Six hinged vanes turn this hub in the water motor of a pool cleaner, and it drives a gear train on each side. All x positions are from the middle of the chamber.

- Runs on a fixed 6 mm steel shaft, with end stops at x ±41.5.
- Chamber: 48 mm wide inside, with 15.8 mm holes through walls that end at x ±26.5.
- Vanes: 45.6 mm wide, 8 mm root beads on an 18.5 mm radius. They must slide in from the end, swing freely, stop when open and fold against the hub.
- At x −32.7 to −40.7 it drives a 30-tooth module 1 gear, 20°, centre distance 21.3 mm; at x 34.5 to 40.5 a 37-tooth one at 24.8 mm. Ratios 2.5 and 3.08.
- 0.16 N m at 400 rpm, 0.25 N m at stall, in gritty pool water without grease.
- 20,000 a year.

Acetal runs on steel in water without grease and hardly swells, so hub and both pinions can be one moulding.

The ratios call for 12 teeth. A profile shift of 0.3 avoids undercut, since 17 × (1 − 0.3) is just under 12, and it also suits the centre distances. Stall puts 0.25/0.006 = 42 N on a tooth. The pinions are 8 mm wide and have no draft, so the load spreads over the face.

Each vane socket is 8.5 mm across and wraps about 249° round the bead. Its mouth is 7 mm, so an 8 mm bead can only leave endways. A lobe ahead of each socket has a 4 mm face that stops the open vane; the flank behind takes the folded one.

Pockets from both ends leave walls of about 2.3 mm and a central web of 2.2 mm, so the hub isn't one solid lump. The 6.2 mm bore is drilled afterwards, because draft over half its length would open it by 0.9 mm.

The model, in CadQuery:

```python
"""Rotor. Its axis is z, which is the brief's x, with 0 in the middle of the chamber; it turns clockwise seen from +z."""

import math
import cadquery as cq

FINE_DRAFT = 0.6  # hub, pockets and necks; the teeth have none
FINE = math.tan(math.radians(FINE_DRAFT))
PINION_TEETH = 12
SHIFT = 0.3  # profile shift of both pinions
ADDENDUM, DEDENDUM = 1.05, 1.25  # with all play taken up, every mesh keeps a contact ratio over 1.15
FLANK_PLAY = 0.05  # taken off each flank
GEAR_WIDTH = 8
PIN_BORE = 6.2
PIN_LEAD_IN = 0.5
ROTOR_R, ROTOR_HALF, ROTOR_NECK_R, ROTOR_NECK, ROTOR_END = 22.8, 22.8, 7.3, 32, 41.2
VANES = 6
VANE_PIVOT_R = 18.5
VANE_SOCKET = 8.5
VANE_LIPS = (-32, 79)  # degrees from radial, round a socket: its leading and its trailing lip
VANE_STOP, VANE_STOP_LENGTH = -15, 4  # the face on which an open vane lies


def polar(r, degrees):
    return r * math.cos(math.radians(degrees)), r * math.sin(math.radians(degrees))


def outline(z, *points):
    """A closed wire at z through points; a pair of points in place of one is an arc through the first to the second."""
    wire = cq.Workplane("XY", origin=(0, 0, z)).moveTo(*points[0])
    for point in points[1:]:
        wire = wire.threePointArc(*point) if isinstance(point[0], tuple) else wire.lineTo(*point)
    return wire.close()


def tooth_points(count, shift=0):
    """The outline of a module 1 gear."""
    pitch_r, angle = count / 2, math.radians(20)
    base = pitch_r * math.cos(angle)
    tip, root = pitch_r + shift + ADDENDUM - FLANK_PLAY, pitch_r + shift - DEDENDUM - FLANK_PLAY

    def involute(r):
        pressure = math.acos(min(base / r, 1))
        return math.tan(pressure) - pressure

    def flank(r):
        return math.degrees((math.pi / 2 + 2 * shift * math.tan(angle)) / count + involute(pitch_r) - involute(r) - FLANK_PLAY / base)

    middle = (2 * root + 3 * tip) / 5
    points = []
    for k in range(count):
        at = 360 * k / count
        rise, fall = ([polar(r, at + side * flank(r)) for r in (root, middle, tip)] for side in (-1, 1))
        points += [rise[0], (rise[1], rise[2]), fall[2], (fall[1], fall[0])]
    return points


def at_socket(k, *steps):
    """The point that steps of (length, degrees from radial) reach from the middle of a socket."""
    x = VANE_PIVOT_R + sum(polar(*step)[0] for step in steps)
    y = sum(polar(*step)[1] for step in steps)
    return polar(math.hypot(x, y), math.degrees(math.atan2(y, x)) + 360 * k / VANES)


def flank_point(k, inset):
    return polar(ROTOR_R - inset, 360 * (k - 0.55) / VANES)


def rotor_section(z, inset):
    """Six sockets, each with a lobe ahead of it that backs the open vane, and a flank behind it onto which the vane folds."""
    r, (leading, trailing), points = VANE_SOCKET / 2 + inset, VANE_LIPS, []
    lip = (r, leading), (inset, VANE_STOP - 90)
    crest = *lip, (VANE_STOP_LENGTH - 2 * inset, VANE_STOP)
    for k in range(VANES):
        points += [(flank_point(k, inset), at_socket(k, *crest, (1.5, VANE_STOP - 105))), at_socket(k, *crest), at_socket(k, *lip),
                   (at_socket(k, (r, 180)), at_socket(k, (r, trailing), (inset, trailing + 90)))]
    return outline(z, points[-1][1], *points)


def rotor_pocket(z):
    """It cores the hub from each end, a wall's thickness inside sockets and flanks."""
    r, points = VANE_SOCKET / 2 + 2.3, []
    for k in range(VANES):
        points += [(flank_point(k, 2.6), at_socket(k, (r, -66))), (at_socket(k, (r, 180)), at_socket(k, (r, 100)))]
    return outline(z, points[-1][1], *points)


def rotor_blank():
    """As moulded, before the bore is drilled."""
    hub = cq.Solid.makeLoft([rotor_section(0, 0).val(), rotor_section(ROTOR_HALF, ROTOR_HALF * FINE).val()], True)
    floor = 1.1
    pocket = cq.Solid.makeLoft([
        rotor_pocket(ROTOR_HALF).val(),
        rotor_pocket(floor).offset2D(-(ROTOR_HALF - floor) * FINE, "intersection").val(),
    ])
    gear_end = ROTOR_NECK + GEAR_WIDTH
    neck = (
        cq.Workplane("XZ")
        .polyline([
            (0, 0),
            (ROTOR_NECK_R + 0.05 + ROTOR_NECK * FINE, 0),
            (ROTOR_NECK_R + 0.05, ROTOR_NECK),
            (4.6, ROTOR_NECK),
            (4.6, gear_end),
            (4.6 - (ROTOR_END - gear_end) * math.tan(math.radians(10)), ROTOR_END),
            (0, ROTOR_END),
        ])
        .close()
        .revolve(360, (0, 0), (0, 1))
    )
    pinion = outline(ROTOR_NECK, *tooth_points(PINION_TEETH, shift=SHIFT)).extrude(GEAR_WIDTH)
    return cq.Workplane(obj=hub).cut(cq.Workplane(obj=pocket)).union(neck).union(pinion).mirror("XY", union=True)


rotor = rotor_blank()
for plane, z in (("XY", ROTOR_END), ("YX", -ROTOR_END)):
    rotor = rotor.copyWorkplane(cq.Workplane(plane, origin=(0, 0, z))).cskHole(
        PIN_BORE, PIN_BORE + 2 * PIN_LEAD_IN, 90, depth=ROTOR_END
    )

result = rotor
```
